- Keeps a pool cleaner's front wheel on its stub axle. The owner removes it to change a track.
- Distances are along the axle from its end face, outward positive.
- The axle's end has a central pilot hole for a 3.9 mm thread-forming screw, and two holes 3.2 mm across that go right through its 3 mm end wall, each 6.3 mm from the centre.
- The wheel's hub is acetal and turns round the axle at 26 rpm. Its end face is at -0.3 mm, from 27.6 to 33.7 mm in diameter.
- A side cover leaves 9 mm of room outward, screw head included.
- Side thrust from the wheel: up to 45 N when the robot pivots dry.
- Sandy pool water, no grease. 60,000 a year.

The hub rubs on this piece as it turns, which could slowly unscrew a plain washer and its screw. Two pegs, 3.05 mm across, reach 2.6 mm into the two holes in the axle's end wall and stop the disc from turning.

The disc is acetal, like the hub, and runs against it with only water between them. The disc is 36 mm across, so it covers the hub's whole end face with 1 mm to spare. The 45 N of thrust then spreads over 294 mm², or 0.15 MPa. That is little, but acetal wears much faster against itself than against another plastic, and the full thrust comes when the robot is dry. Low wear is therefore not proven: run disc and hub together, dry and in sandy water, before the material is settled. If they wear, PBT is a better partner for the acetal hub. At 2.5 mm thick the disc leaves ample room for the screw's head under the cover.

A 4.4 mm hole takes the screw, and the outer edge has a 0.8 mm chamfer. Injection moulding forms disc and pegs together, in a plain two-part mould that opens at the face on the axle.

CAD program (CadQuery, mm):

```python
"""Retaining disc. Its axis is z, outward positive; the axle's end face, zero in the brief, is at z = 207 here."""

from math import radians, tan
import cadquery as cq

SIDES = (1, -1)  # a peg on either side of the screw hole, along x
THIN = 2.5
DRAFT = 1.0
SCREW = dict(d=3.9, pilot=3.2, clear=4.4, boss=8.0, well=9.0)  # thread-forming pan heads, A4
HUB_D = 28
STUB_END = 207


def slope(degrees_):
    return tan(radians(degrees_))


def cone(at, axis, d, length, draft=DRAFT):
    """A round post or hole, d across at its foot, that narrows by draft."""
    return cq.Solid.makeCone(d / 2, d / 2 - length * slope(draft), length, cq.Vector(*at), cq.Vector(*axis))


disc = (
    cq.Workplane("XY", origin=(0, 0, STUB_END))
    .circle((HUB_D + 8) / 2)
    .extrude(THIN)
    .faces(">Z")
    .edges()
    .chamfer(0.8)
)
for s in SIDES:
    disc = disc.union(cq.Workplane(obj=cone((s * 6.3, 0, STUB_END + 1), (0, 0, -1), 3.05, 3.6)))
disc = disc.cut(cq.Workplane("XY", origin=(0, 0, STUB_END - 1)).circle(SCREW["clear"] / 2).extrude(5))

result = disc
```
